A drum's axle hangs in a cast boss, and one M16 bolt from above pulls it up tight. This part passes the bolt's force to the boss.

The boss's top face is the datum. It is flat and about 80 mm across, with a 40 mm bore. The axle fills the bore from below and ends 7 mm under the face, with the M16 thread in its middle. The part must centre itself in the bore, and must not touch the axle, or the joint would be tight without the axle being pulled up.

Drum, tools and hood hang on it with 1.3 kN, and the bolt may be tightened to 50 kN. Coolant mist. One per machine, 500 a year.

All the force goes from the bolt's head to a ring round a 40 mm bore. A rim 66 mm across bears on 2,165 mm² of the boss, so 50 kN presses with 23 N/mm², which cast iron takes easily.

I want a countersunk bolt, since it centres itself and leaves the top flat. The M16 countersink is more than 9 mm deep, too much for the 6 mm rim. The spigot that centres the washer supplies the missing depth: it is 39.6 mm across and goes 5 mm into the bore. That leaves 2 mm to the end of the axle, so the clamp always closes on the boss.

It is a plain round part, turned and parted from C45 bar and blackened. The hole is 17.5 mm.

The model, in CadQuery:

```python
"""Axle washer. Bears on the boss at z = 0, centred in its bore."""

import cadquery as cq

LEAD_IN = 1  # chamfer round the spigot's lower end
AXLE_D = 40

AXLE_BOLT_HOLE = 17.5
AXLE_BOLT_SINK = 36
AXLE_WASHER_D, AXLE_WASHER, WASHER_SPIGOT = 66, 6, 5

rim, spigot, hole, sink = AXLE_WASHER_D / 2, AXLE_D / 2 - 0.2, AXLE_BOLT_HOLE / 2, AXLE_BOLT_SINK / 2
washer = (
    cq.Workplane("XZ")
    .polyline([
        (hole, -WASHER_SPIGOT),
        (spigot - LEAD_IN, -WASHER_SPIGOT),
        (spigot, LEAD_IN - WASHER_SPIGOT),
        (spigot, 0),
        (rim, 0),
        (rim, AXLE_WASHER - 1),
        (rim - 1, AXLE_WASHER),
        (sink, AXLE_WASHER),
        (hole, AXLE_WASHER - sink + hole),
    ])
    .close()
    .revolve(360, (0, 0, 0), (0, 1, 0))
)

result = washer
```
